A straight 304L tube, 28.6 outside and 25.6 inside, forms the wall of a vacuum space and is open at one end. Close that end for good.

- The joint must be leak-tight to high vacuum and leave no trapped pocket inside.
- Air presses from outside at 1 bar, with vacuum within.
- A stop collar with a bore of 28.66 is slid over this end during assembly, so nothing may be wider than the tube.
- A cover panel stands 12.9 beyond the tube's end.
- The tube is empty when it is closed; inside, moving parts stay 16 away from its end.
- Needed: 20 a year.

A flat disc would put a 1.5 mm wall against a thick plate at the weld, and the two would heat unevenly. I make a shallow cup instead. Its rim has the tube's own section, 28.6 by 25.6, so two equal walls are butt-welded.

The cup is 6 long: a rim of 3, which keeps the weld off the floor, and a floor of 3. It leaves 6.9 to the panel. The floor's stress under air pressure is about 0.75 × 0.1 × (12.8 / 3)² = 1.4 MPa, so its thickness is for turning and welding, not strength.

The outer corner has a 0.5 chamfer, which leads the collar on. Nothing exceeds the tube's diameter, provided the weld bead is kept flush.

It is turned from 304L bar, the same steel as the tube.

The model, in OpenSCAD:

```openscad
// Arm end cap. A cup, butt-welded to the empty tube.
// z = 0 is its closed outer face; the tube's end lies at z = -6.

$fn = 96;

ARM_TUBE_D = 28.6;
ARM_TUBE_WALL = 1.5;
ARM_CAP_L = 6;

r = ARM_TUBE_D / 2;
bore = ARM_TUBE_D / 2 - ARM_TUBE_WALL;

// A profile of (radius, z), revolved about the z axis.
module turned(profile) {
    rotate_extrude()
        polygon(profile);
}

turned([
    [0, -3],
    [bore, -3],
    [bore, -ARM_CAP_L],
    [r, -ARM_CAP_L],
    [r, -0.5],
    [r - 0.5, 0],
    [0, 0]
]);
```
